Where cables leave the hollow waist of a robot, a rubber grommet 72 mm across and 5 mm thick closes the neck. This part presses it down to 4.25 mm and steadies a bundle of leads above it. Measure from the grommet's axis and from the four seats around it, which lie 4.25 mm above the grommet's floor and have M4 threads on a 65 mm square. That floor is a ledge round a 63 mm hole. The leads come up inside a 52 mm circle. The bundle, 19 mm thick, stands upright 33 mm ahead of the axis and is held 69 mm above the seats by a P-clip. The clip's loop is 2.5 mm thick and its M5 screw sits 17.5 mm beside the bundle. A motor begins 45 mm to the left, and a casting 72 mm ahead and 42 mm to the right. The leads twist as the waist turns. We make 300 robots a year.

One piece can do both jobs: a flat foot presses the rubber and an upright leg takes the clip. Laser-cut 3 mm steel sheet with a single bend gives that, tumbled for the cables' sake and zinc-plated.

The foot has a 54 mm hole, 1 mm clear of the leads' circle all round, so it covers a 9 mm wide ring of the grommet, and squeezes the outer 4.5 mm of that ring against the ledge. It is 79 mm wide, which puts 7 mm of sheet outside the screw centres and stays 5.5 mm from the motor and 2.5 mm from the casting on the right. The wide part starts 9 mm from the leg's outer face, beyond the 6 mm bend.

The leg stands 48 mm ahead of the axis, so that sheet, clip and half the bundle bring the leads to 33 mm. It is 52 mm wide and 78 mm high. A clinched M5 nut sits on its far side, so nobody has to hold a nut in the narrow gap before the casting.

The model, in FreeCAD:

```python
"""Harness bracket.

The origin lies in the middle of the leg's outer face, 48 mm ahead of the grommet's axis and level with the four seats; x points left, y back to that axis, z up.
"""

import math
import FreeCAD as App
import Part
from FreeCAD import Vector

CLEAR = {3: 3.4, 4: 4.5, 5: 5.5, 6: 6.6, 8: 9, 10: 11, 12: 13.5}
CLINCH = {3: (4.2, 6.3, 1.5), 4: (5.4, 7.9, 2), 5: (6.4, 8.7, 2)}  # self-clinching nuts: hole, body, height
SHEET = 3.04
SQUEEZE = 0.85
SLEEVE_BORE = 52
GROMMET_THICK = 5
GROMMET_Z = 317
GROMMET_BOLTS = 65
HARNESS_X = 48
HARNESS_Z = 390
TURRET_BUNDLE = 19
CLIP_REACH = 8
X, Y, Z = Vector(1, 0, 0), Vector(0, 1, 0), Vector(0, 0, 1)


def corners(x, y, wide, high):
    return [(x + i * wide / 2, y + j * high / 2) for i, j in ((1, 1), (-1, 1), (-1, -1), (1, -1))]


def clip_bolt(seat, d):
    """Where the screw of a clip stands, whose loop lies on the seat."""
    return seat - X * (d / 2 + CLIP_REACH)


def outline(points, at=App.Placement()):
    """A face through the points; a third number rounds that corner."""
    spots = [Vector(p[0], p[1], 0) for p in points]
    bends = []
    for i, p in enumerate(points):
        spot = spots[i]
        if len(p) == 2:
            bends.append((spot, None, spot))
            continue
        before = (spots[i - 1] - spot).normalize()
        after = (spots[(i + 1) % len(spots)] - spot).normalize()
        half = before.getAngle(after) / 2
        reach = p[2] / math.tan(half)
        middle = spot + (before + after).normalize() * (p[2] / math.sin(half) - p[2])
        bends.append((spot + before * reach, middle, spot + after * reach))
    edges = []
    for i, (start, middle, end) in enumerate(bends):
        if middle is not None:
            edges.append(Part.Arc(start, middle, end).toShape())
        edges.append(Part.LineSegment(end, bends[(i + 1) % len(bends)][0]).toShape())
    face = Part.Face(Part.Wire(edges))
    face.Placement = at
    return face


def angle_section(thick, foot, leg, at):
    """A bend of sheet, one thickness inside: the foot lies along +x, the leg along +y, their outer faces on the axes."""
    return outline([(0, 0, 2 * thick), (foot, 0), (foot, thick), (thick, thick, thick), (thick, leg), (0, leg)], at)


def bracket(thick, foot, leg, foot_holes, leg_holes):
    across = [p[0] for p in foot + leg]
    long, high = max(p[1] for p in foot), max(p[1] for p in leg)
    # section in the YZ plane, extruded along x
    at = App.Placement(X * min(across), App.Rotation(Vector(1, 1, 1), 120))
    sheet = angle_section(thick, long, high, at).extrude(X * (max(across) - min(across)))
    foot_room = outline(foot).extrude(Z * (2 * thick))
    leg_room = outline(leg, App.Placement(Y * (2 * thick), App.Rotation(X, 90))).extrude(Y * (-2 * thick))
    part = sheet.common(foot_room.fuse(leg_room).removeSplitter())
    holes = [Part.makeCylinder(d / 2, thick + 2, Vector(x, y, -1), Z) for x, y, d in foot_holes]
    holes += [Part.makeCylinder(d / 2, thick + 2, Vector(x, -1, z), Y) for x, z, d in leg_holes]
    return part.cut(holes).removeSplitter()


def strip(half, long, corner=3):
    return [(-half, 0), (half, 0), (half, long, corner), (-half, long, corner)]


HARNESS_SEAT = GROMMET_Z + SQUEEZE * GROMMET_THICK
HARNESS_CLIP, HARNESS_FOOT = Vector(0, SHEET, HARNESS_Z - HARNESS_SEAT), GROMMET_BOLTS / 2 + 7
CLIP_BOLT = clip_bolt(HARNESS_CLIP, TURRET_BUNDLE)

result = bracket(
    SHEET,
    [(-26, 0), (26, 0), (26, 9, 2), (HARNESS_FOOT, 9, 3), (HARNESS_FOOT, HARNESS_X + HARNESS_FOOT, 6),
     (-HARNESS_FOOT, HARNESS_X + HARNESS_FOOT, 6), (-HARNESS_FOOT, 9, 3), (-26, 9, 2)],
    strip(26, HARNESS_CLIP.z + 9),
    [(0, HARNESS_X, SLEEVE_BORE + 2), *[(x, y, CLEAR[4]) for x, y in corners(0, HARNESS_X, GROMMET_BOLTS, GROMMET_BOLTS)]],
    [(CLIP_BOLT.x, CLIP_BOLT.z, CLINCH[5][0])])
Part.show(result)
```
